- A spacer for a cargo drone. Five hold a light plastic shell under the hub's deck; four keep two plates of the battery carrier apart.
- Distance between the two faces it separates: 45 mm, in every place.
- Each neighbour has a 4.5 mm hole on the post's axis. M4 screws come in from both ends, and reach up to 8 mm past the face.
- Tightest spot: a 5 mm rubber-covered lead runs between a battery and one post, with its near side 6 mm from the axis. The battery itself can come within 11.5 mm of the axis.
- Loads are small: the shell's weight, and clamping by the screws. Other pieces carry payload and batteries.
- Vibration from the rotors; outdoor use.
- 540 a year.

Nine identical spacers are worth one simple part. It is cut from 8 mm round 6061 bar, faced to 45 mm, and drilled and tapped at both ends. The bar's own surface stays as the outside.

At 8 mm there are 2 mm of wall round an M4 thread, and in the tightest place 2 mm of air to the lead and 7.5 mm to the battery. The threads are 9.5 mm deep, so an 8 mm screw never bottoms before it clamps. With the drill's run-out, each hole is about 11 mm deep. That leaves 23 mm solid in the middle, and the two holes never meet.

A 0.4 mm chamfer at each end takes off the burr, so that the faces sit flat. Both ends are the same, so it cannot go in the wrong way round.

The part in build123d (millimetres):

```python
"""Post."""

from collections import namedtuple
from build123d import *

POST_D, POST_LENGTH = 8, 45
PITCH = {3: 0.5, 4: 0.7, 5: 0.8, 6: 1, 10: 1.5}
CLEAR = {3: 3.4, 4: 4.5, 5: 5.5, 6: 6.6}
UP, DOWN = (0, 0, 1), (0, 0, -1)
UNDER = (Align.CENTER, Align.CENTER, Align.MAX)
Bore = namedtuple("Bore", "at way d depth kind")


def holes(kind, d, depth, way, spots):
    """Holes of one size. kind: drill, ream, tap (through), blind (tapped, with a floor) or sink (for a countersunk screw)."""
    return [Bore(Vector(spot), Vector(way).normalized(), d, depth, kind) for spot in spots]


def core_depth(hole):
    """A blind thread's core is drilled on, for the tap's lead."""
    return hole.depth + 2 * PITCH[hole.d]


def cut_holes(bores):
    for hole in bores:
        with Locations(Plane(hole.at, z_dir=-hole.way)):
            if hole.kind == "sink":
                CounterSinkHole(CLEAR[hole.d] / 2, 1.12 * hole.d, hole.depth, 90)
                continue
            Cylinder(hole.d / 2, hole.depth, align=UNDER, mode=Mode.SUBTRACT)
            if hole.kind == "blind":
                Cylinder((hole.d - PITCH[hole.d]) / 2, core_depth(hole), align=UNDER, mode=Mode.SUBTRACT)


def outline(points, radius=0):
    with BuildSketch() as sketch:
        Polygon(*points, align=None)
        if radius:
            fillet(sketch.vertices(), radius)
    face = sketch.face()
    return face if face.normal_at().Z > 0 else -face


def spin(profile):
    """Revolves (radius, height) points about z."""
    revolve(Plane.XZ * outline(profile), Axis.Z)


def ring(outer, bore, length, edge=0):
    r, b = outer / 2, bore / 2
    if not edge:
        return [(b, 0), (r, 0), (r, length), (b, length)]
    return [(b, 0), (r - edge, 0), (r, edge), (r, length - edge), (r - edge, length), (b, length)]


def post_cuts(length):
    """A post's outline, and the threads in its ends."""
    return ring(POST_D, 0, length, 0.4), holes("blind", 4, 9.5, UP, [(0, 0, 0)]) + holes("blind", 4, 9.5, DOWN, [(0, 0, length)])


def turned(profile, bores=()):
    with BuildPart() as part:
        spin(profile)
        cut_holes(bores)
    return part.part


result = turned(*post_cuts(POST_LENGTH))
```
